Design the contact through which a floor robot takes current from its dock. A sprung pin of the dock presses on it from below, many times a day, on floors that may be damp. It carries 0.8 A at 19 V.

The contact sits under a plastic foot of 22.4 × 15 mm. Take the foot's underside as datum. The contact's outer face must lie 0.4 mm below it, flush with the robot's bottom. The foot's floor is 3 mm thick and has two openings of 1.2 × 4.1 mm, their centres 17.2 mm apart on the long axis. Above that floor is a hollow of 19 × 11.7 mm, open at the top. A lead is soldered on from inside the robot, whose own floor ends 8.6 mm above the datum. Each robot has two, so 200,000 a year.

Brass strip of 0.4 mm fills the step between foot and robot bottom exactly. It is easy to blank, bend and solder, and nickel plating keeps the face clean on damp floors.

The face is a flat of 16.4 × 14 mm with rounded corners, a generous target for the dock's pin. At each end a leg 4 mm wide turns up through an opening, with an inside radius of 0.4 mm, equal to the thickness. Over the legs the piece measures 18 mm.

Each leg has barbs that spread it to 4.6 mm, with shoulders 3.05 mm above the foot's underside. Pushed through the 4.1 mm opening, they catch behind the 3 mm floor with 0.05 mm of play, so no screw is needed. One leg stops at 5.5 mm. The other rises to 11 mm, 2.4 above the robot's floor, where a soldering iron reaches it. Its section of 1.6 mm² carries 0.5 A/mm².

The model, in build123d:

```python
"""Charging pad."""

import math
from functools import cache
from build123d import *

DRAFT = 0.6
SIDES = (1, -1)  # the ends toward +x and -x
COVER_Z = 9
COVER_TOP = 12
PAD_W = 18
PAD_L = 14
PAD_T = 0.4
PAD_TAB = 4
PAD_LEGS = (11, 5.5)
PAD_BARB = 0.3


def polar(r, angle, about=(0, 0)):
    return about[0] + r * math.cos(math.radians(angle)), about[1] + r * math.sin(math.radians(angle))


PAD_CATCH = COVER_TOP - COVER_Z + 0.05


def rect(x0, x1, y0, y1, r=0):
    with BuildSketch() as s:
        with Locations(((x0 + x1) / 2, (y0 + y1) / 2)):
            RectangleRounded(abs(x1 - x0), abs(y1 - y0), r) if r else Rectangle(abs(x1 - x0), abs(y1 - y0))
    return s.sketch


def poly(*points):
    """A face through (x, y) corners; a corner given as [x, y] is the middle of an arc between its neighbours."""
    with BuildSketch() as s:
        with BuildLine():
            for k, p in enumerate(points):
                q = points[(k + 1) % len(points)]
                if isinstance(q, list):
                    ThreePointArc(p, tuple(q), points[(k + 2) % len(points)])
                elif not isinstance(p, list):
                    Line(p, q)
        make_face()
    face = s.sketch.face()
    return Sketch([face if face.normal_at().Z > 0 else -face])


def drafted(outline, z0, z1, draft=DRAFT, at=Plane.XY):
    """Solids of an outline from z0 to z1 on a plane, which narrow toward z1 by the draft."""
    way, solids = Vector(0, 0, 1 if z1 > z0 else -1), []
    for face in outline.faces():
        solid = Solid.extrude(face.moved(Location((0, 0, z0))), way * abs(z1 - z0))
        if draft:
            solid = solid.draft([f for f in solid.faces() if abs(f.normal_at().Z) < 0.5], Plane((0, 0, z0), z_dir=way), draft)
        solids.append(solid.moved(at.location))
    return solids


def pad(outline, z0, z1, draft=DRAFT, at=Plane.XY):
    add(drafted(outline, z0, z1, draft, at))


ALONG_Y = Plane((0, 0, 0), x_dir=(1, 0, 0), z_dir=(0, -1, 0))  # outlines in x and z; heights are -y


@cache
def make_charging_pad():
    half, r = PAD_W / 2, PAD_T
    with BuildPart() as p:
        pad(rect(2 * r - half, half - 2 * r, -PAD_L / 2, PAD_L / 2, 1), -PAD_T, 0, 0)
        for s, leg in zip(SIDES, PAD_LEGS):
            corner = (s * (half - 2 * r), r)
            arc = lambda radius: list(polar(radius, -90 + s * 45, corner))
            pad(poly((corner[0], -r), arc(2 * r), (s * half, r), (s * half, leg), (s * (half - r), leg), (s * (half - r), r), arc(r), (corner[0], 0)), -PAD_TAB / 2, PAD_TAB / 2, 0, ALONG_Y)
            barb = poly((-PAD_TAB / 2 - PAD_BARB, PAD_CATCH), (PAD_TAB / 2 + PAD_BARB, PAD_CATCH), (PAD_TAB / 2, PAD_LEGS[1]), (-PAD_TAB / 2, PAD_LEGS[1]))
            pad(barb, s * (half - r), s * half, 0, Plane.YZ)
    return p.part


result = make_charging_pad()
```
